The lift shaft of a gantry robot runs in a cast pillow block, which needs a support on the carriage. The carriage offers the top of a hollow beam, 80 mm wide, with a 12 mm rib below the overhang. Taking the beam's outer top edge as datum, the shaft's axis lies 70 mm outward and 159.8 mm up, parallel to the beam. The block's base is 241 x 70 mm, long side square to the beam; its axis is 69.8 mm above the base, and two M16 holes lie 184 mm apart. The belts load the block with about 16 kN, mostly downward. The seat must be true to the gearbox at the shaft's other end. One is needed on each of 12 robots a year.

Subtracting the bearing's 69.8 mm from 159.8 leaves 90 mm to fill. A solid bar of 80 x 90 mm does it, sawn 250 mm long, so the 241 x 70 base lies wholly on steel.

The bar reaches 195 mm past the beam. Even if the rib carried nothing, 16 kN at 70 mm gives 1.1 kN m, and the section sees only 10 MPa. A welded box would be lighter, but at twelve a year it costs more cutting and welding, and it would still need thick bosses for the threads.

Two blind M16 threads, 32 mm deep and 184 mm apart, take the bearing's screws from above. The bar is S355 and is welded to the beam. Its top is milled after that, in line with the gearbox's seat, because the weld would otherwise tilt the shaft. The bar is therefore welded on 93 mm high, so that the cut leaves the 90 mm drawn.

CAD program (build123d, mm):

```python
"""Lift pedestal, as finished. The origin is the bar's middle, 70 mm outward from the beam's outer top edge and 45 mm above it; x points outward and z up."""

from collections import namedtuple
from build123d import *

Stock = namedtuple("Stock", "w h wall", defaults=[0])  # a hollow section, or a solid bar if it has no wall
Pillow = namedtuple("Pillow", "bore h length w bolts foot top body seat ring short outer rim grub")
UCP212 = Pillow(60, 69.8, 241, 70, 184, 25, 138, 45, 110, 65.1, 25.4, 27, 75.6, 10)
PEDESTAL = Stock(80, 90)
LIFT_PEDESTAL_L = 250
PITCH = {3: 0.5, 4: 0.7, 6: 1, 8: 1.25, 10: 1.5, 12: 1.75, 16: 2, 20: 2.5}
UP, DOWN, RIGHT, LEFT, BACK, FRONT = (Vector(v) for v in ((0, 0, 1), (0, 0, -1), (1, 0, 0), (-1, 0, 0), (0, 1, 0), (0, -1, 0)))
ALONG_X = Plane.YZ
BOTH = (-1, 1)


def facing(at, out, x=None):
    """A place whose z points along out."""
    return Plane(origin=at, x_dir=x, z_dir=out).location


def length_of(stock, length, along, mitres=(0, 0)):
    """A length of bar or hollow section about its middle; a mitre of 1 or -1 cuts that end at 45 degrees."""
    with BuildPart() as bar:
        with BuildSketch(along):
            if stock.wall:
                RectangleRounded(stock.w, stock.h, 2 * stock.wall)
                RectangleRounded(stock.w - 2 * stock.wall, stock.h - 2 * stock.wall, stock.wall, mode=Mode.SUBTRACT)
            else:
                Rectangle(stock.w, stock.h)
        extrude(amount=length / 2 + stock.w * any(mitres), both=True)
        for end, mitre in zip(BOTH, mitres if any(mitres) else ()):
            split(bisect_by=Plane(origin=along.z_dir * end * length / 2, z_dir=(along.x_dir * mitre - along.z_dir) * end), keep=Keep.TOP)
    return bar.part


def turned(profile):
    """A solid of revolution about z through (radius, z) corners."""
    with BuildPart() as round_piece:
        with BuildSketch(Plane.XZ):
            Polygon(*profile, align=None)
        revolve(axis=Axis.Z)
    return round_piece.part


def tap_blind(m, depth, way, places):
    """A thread of that depth in a core hole three pitches deeper, which ends in the drill's point."""
    core, floor = (m - PITCH[m]) / 2, depth + 3 * PITCH[m]
    hole = turned([(0, 0), (m / 2, 0), (m / 2, depth), (core, depth), (core, floor), (0, floor + 0.6 * core)])
    with Locations(*[facing(at, way) for at in places]):
        add(hole, mode=Mode.SUBTRACT)


length = LIFT_PEDESTAL_L
pillow = UCP212

with BuildPart() as bar:
    add(length_of(PEDESTAL, length, ALONG_X))
    tap_blind(16, 32, DOWN, [(s * pillow.bolts / 2, 0, PEDESTAL.h / 2) for s in BOTH])

result = bar.part
```
